A flashing lamp in a drone's round-nosed head needs a window that keeps rain out and lets the beam through unspread. Sixty a year.

Datum: centre of the nose's curve, seen from above. The head's outside is a 24 mm radius there, and runs on in straight sides 48 mm apart. The opening for the window is 10.6 mm high, goes right round the front, and ends 11 mm behind the datum on both sides. The window should lie flush with the head and will be bedded in silicone.

Behind it, three collimators stand side by side, 10.5 mm apart, facing forward. Each is 10 mm across, and their front faces are 14 mm ahead of the datum. The light is green, and the lamp should look green by day with the light off. Expect sun, showers and 40 °C days.

A moulded window would need a tool, and a strip bent from thin sheet would not hold its curve exactly. I cut the band edge-on from 10 mm green acrylic sheet by laser, so the sheet's thickness becomes the window's height. In the 10.6 mm opening that leaves 0.3 mm of silicone above and below. Cast sheet sold as 10 mm can be more than 1 mm off, so pick one that measures 9.8 to 10.2 mm.

At its two ends a window as long as the opening would butt against it, with no room for silicone to keep the rain out. So each end stops 0.3 mm short, 10.7 mm behind the datum.

The outer face follows the head's 24 mm radius and its straight sides. The inner face runs parallel to it, 2.5 mm in. An even wall is only a very weak lens, so the beam nearly keeps its width. But the light passes through the two cut faces, and the fine upright ribs that a laser leaves there would spread it sideways, so both faces must be polished.

The collimators limit the wall. Their outermost front corners lie 20.9 mm from the datum, and the inner face of a 3 mm wall would be at 21 mm. That gap of 0.1 mm is too small: a slightly thick cut, or collimators that sit a little forward, would make them touch and push the window out. So the wall is 2.5 mm thick, which leaves 0.6 mm.

Each side also has two small upright grooves in its outer face, cut in the same pass.

CAD program (CadQuery, mm):

```python
"""Lamp lens. Green band round the nose, flush with it, and of even thickness so that the beam passes unspread.
The nose points toward -x, and the centre of its curve, the brief's datum, is at x = -28, y = 0."""

import cadquery as cq

LENS_SEAM_D = 1.2
HEAD_W = 48
HEAD_NOSE = -28
LAMP_T = 10
LAMP_END = -17.3  # the opening ends at -17; silicone fills the gap
LAMP_WALL = 2.5  # clears the collimators by 0.6
LAMP_SEAMS = (-22, -27)


def head_plan(grow=0):
    r = HEAD_W / 2 + grow
    return (
        cq.Workplane("XY")
        .moveTo(LAMP_END, -r)
        .lineTo(HEAD_NOSE, -r)
        .threePointArc((HEAD_NOSE - r, 0), (HEAD_NOSE, r))
        .lineTo(LAMP_END, r)
        .close()
    )


seams = (
    cq.Workplane("XY")
    .pushPoints([(x, j * HEAD_W / 2) for x in LAMP_SEAMS for j in (-1, 1)])
    .circle(LENS_SEAM_D / 2)
    .extrude(LAMP_T)
)

result = (
    head_plan().extrude(LAMP_T)
    .cut(head_plan(-LAMP_WALL).extrude(LAMP_T))
    .cut(seams)
)
```
